In a robot's wrist, each of two crossed roller bearings has a split outer ring that must be clamped endwise, or it opens under load. Design the clamp.

Take the bearing's outer end face as level 0.
- Outer ring: 140 mm outside, about 127 mm inside. It must be pressed; the inner ring turns and must stay free.
- Housing face round it: 0.2 mm below level 0, 174 mm across, with twelve M5 threads 11 mm deep on a 156 mm circle.
- Above, a turning gear leaves a ring-shaped room from 124 to 174 mm in diameter and 9 mm high. Nothing may stand out of it, screw heads included.

Endwise load on the bearing is about 4 kN with the tool accelerating. One side runs in gear oil. Two per robot, 6,000 a year.

A plain ring does it, turned from C45 tube, drilled and oiled. Hardening would add nothing, as no part of it slides.

It measures 128 × 170 × 8 mm. Its inner rim presses on the bearing's outer ring over a width of 6 mm and stays off the inner one. Towards the gear there is 2 mm of room at both diameters and 1 mm above.

Because the bearing stands 0.2 mm proud, the retainer touches the bearing first. Twelve M5 at some 6 kN each pull with about 70 kN. The retainer dishes under that until its outer edge meets the housing, but some 30 kN or more stay on the split ring, far above the 4 kN load.

The heads have to vanish, so each hole has a 10 mm counterbore 5 mm deep. An M5 head is 5 mm high and ends flush, with 3 mm of steel left under it.

CAD program (FreeCAD, mm):

```python
"""Bearing retainer."""

import math
import FreeCAD as App
import Part
from FreeCAD import Vector

CLEAR = {3: 3.4, 4: 4.5, 5: 5.5, 6: 6.6, 8: 9, 10: 11, 12: 13.5, 16: 17.5}
RETAINER = (128, 170, 8)


def polar(r, angle):
    return (r * math.cos(math.radians(angle)), r * math.sin(math.radians(angle)))


def ring(r, count):
    """Evenly spaced points on a circle, the first one half a step round."""
    return [polar(r, 180 / count + 360 * k / count) for k in range(count)]


def spun(profile):
    """A profile of (radius, level) revolved about Z."""
    points = [Vector(r, 0, z) for r, z in profile]
    face = Part.Face(Part.makePolygon(points + points[:1]))
    return face.revolve(Vector(0, 0, 0), Vector(0, 0, 1), 360)


RETAINER_BOLTS = ring(78, 12)
RETAINER_RING = [(RETAINER[0] / 2, 0), (RETAINER[1] / 2, 0), (RETAINER[1] / 2, RETAINER[2] - 0.5), (RETAINER[1] / 2 - 0.5, RETAINER[2]), (RETAINER[0] / 2, RETAINER[2])]
RETAINER_GRIP = 3
blank = spun(RETAINER_RING)

tools = []
for x, y in RETAINER_BOLTS:
    # screws
    tools.append(Part.makeCylinder(CLEAR[5] / 2, RETAINER[2] + 1.5, Vector(x, y, -0.5)))
    # screw seats
    tools.append(Part.makeCylinder(10 / 2, RETAINER[2] - RETAINER_GRIP + 1, Vector(x, y, RETAINER_GRIP)))

result = blank.cut(tools)
Part.show(result)
```
